- The turning half of a mortar union: it carries a printing head and leads mortar down through its middle. One a year.
- Datum: the lower face of a crossed-roller bearing, 50 × 80 × 13 mm, held by an M50 × 1.5 slotted nut above it.
- A fixed web at 25 to 28 mm up has a 34 mm hole. A fixed ring with a 72 mm bore reaches from the datum to 9 mm below it, and a fixed ceiling lies 66 mm up.
- Two pressure seals for a 32 mm shaft run at 44 to 51 and 56 to 63 mm up. They are pushed on from above.
- The head's flange meets it 24 mm below the datum: four M6 studs on a 56 mm circle, a 30 mm centring seat, 4.5 mm deep with a 26 × 2 mm O-ring on its floor, and a 4 mm locating pin, 24 mm off the axis and midway between two studs.
- Bore 25 mm; sandy mortar at 10 bar; 30 rpm.
- Side load: 200 N, 0.70 m below the bearing.

Sand that creeps under a seal cuts a soft shaft, so the 32 mm land is hardened to 52 HRC and ground. Stainless 420 can be hardened and withstands wet mortar.

Everything steps down upwards, so that bearing, nut and seals all go on from the top: a 68 mm collar, the 50 mm seat, the M50 thread with a relief below it, and the land. The land passes the web with 1 mm all round and ends in a 2 mm taper that spares the seals' lips. Seat and land are ground in one set-up, so the seals run true to the bearing.

The side load gives 140 Nm. At the bearing seat, 50 mm outside and 25 mm inside, that is 12 MPa. The inner ring rests on a 58 mm shoulder, clear of the outer ring. The 23 mm thick collar has room for 14 mm deep stud threads, and a ground spigot below it centres the head.

CAD program (CadQuery, mm):

```python
"""Union spindle. The bearing's lower face, the datum, is at z = -3."""

import math
import cadquery as cq

COARSE = {3: 0.5, 4: 0.7, 5: 0.8, 6: 1, 8: 1.25, 10: 1.5, 12: 1.75}
SEAT_GRIP = 0.01  # the bearing's seat is k5
SLIP = 0.04  # comes off the spigot
PILOT_H = 3
BORE = 25
SEAL = (32, 45, 7)
UNION_BEARING = (50, 80, 13)
BEARING_Z = -3
BEARING_STEP = 58
SPINDLE_NECK = 47.7
SPINDLE_RELIEF = (9.5, 11.65)
SPINDLE_SHOULDER = 21.5
SPINDLE_TOP = 62
COLLAR_D, COLLAR_H = 68, 27
FLANGE_PCD = 56
SPIGOT_D = 30
STUD_THREAD = 12
CLOCK = (0, -24)
CLOCK_D = 4
CLOCK_IN = 6


def circle_of(pcd, count=4, start=45):
    turns = [math.radians(start + 360 * k / count) for k in range(count)]
    return [(pcd / 2 * math.cos(t), pcd / 2 * math.sin(t)) for t in turns]


def turned(points):
    """A body of revolution about z, from (diameter, z) points."""
    profile = cq.Workplane("XZ").polyline([(d / 2, z) for d, z in points]).close()
    return profile.revolve(360, (0, 0, 0), (0, 1, 0))


def tap(d, depth):
    """A blind thread, with the tap drill's hole and point below it."""
    deep, core = depth + 3 * COARSE[d], round(d - COARSE[d], 1)
    return turned([(0, 0), (d, 0), (d, depth), (core, depth), (core, deep), (0, deep + 0.3 * core)])


def spigot(face, way):
    """Profile points of a flange's spigot, from its root to the bore."""
    d, end = SPIGOT_D - SLIP, face + way
    return [(d, face), (d, end - math.copysign(0.5, way)), (d - 1, end), (BORE, end)]


def make_union_spindle():
    """Its seal land is hardened to 52 HRC; land, bearing seat and spigot are ground."""
    d, seat, (low, high), top = UNION_BEARING[0], UNION_BEARING[0] + SEAT_GRIP, SPINDLE_RELIEF, SPINDLE_SHOULDER
    body = turned([
        *spigot(-COLLAR_H, -PILOT_H)[::-1],
        (COLLAR_D, -COLLAR_H), (COLLAR_D, BEARING_Z - 1),
        (BEARING_STEP, BEARING_Z - 1), (BEARING_STEP, BEARING_Z),
        (seat, BEARING_Z), (seat, low),
        (SPINDLE_NECK, low), (SPINDLE_NECK, high),
        (d, high), (d, top - 1), (d - 2, top),
        (SEAL[0], top), (SEAL[0], SPINDLE_TOP - 2),
        (SEAL[0] - 1.5, SPINDLE_TOP), (BORE, SPINDLE_TOP),
    ])

    thread = tap(6, STUD_THREAD + 2)
    for x, y in circle_of(FLANGE_PCD):
        body = body.cut(thread.translate((x, y, -COLLAR_H)))

    clock_hole = (
        cq.Workplane("XY", origin=(*CLOCK, -COLLAR_H))
        .circle(CLOCK_D / 2)
        .extrude(CLOCK_IN + 1)
    )
    return body.cut(clock_hole)


result = make_union_spindle()
```
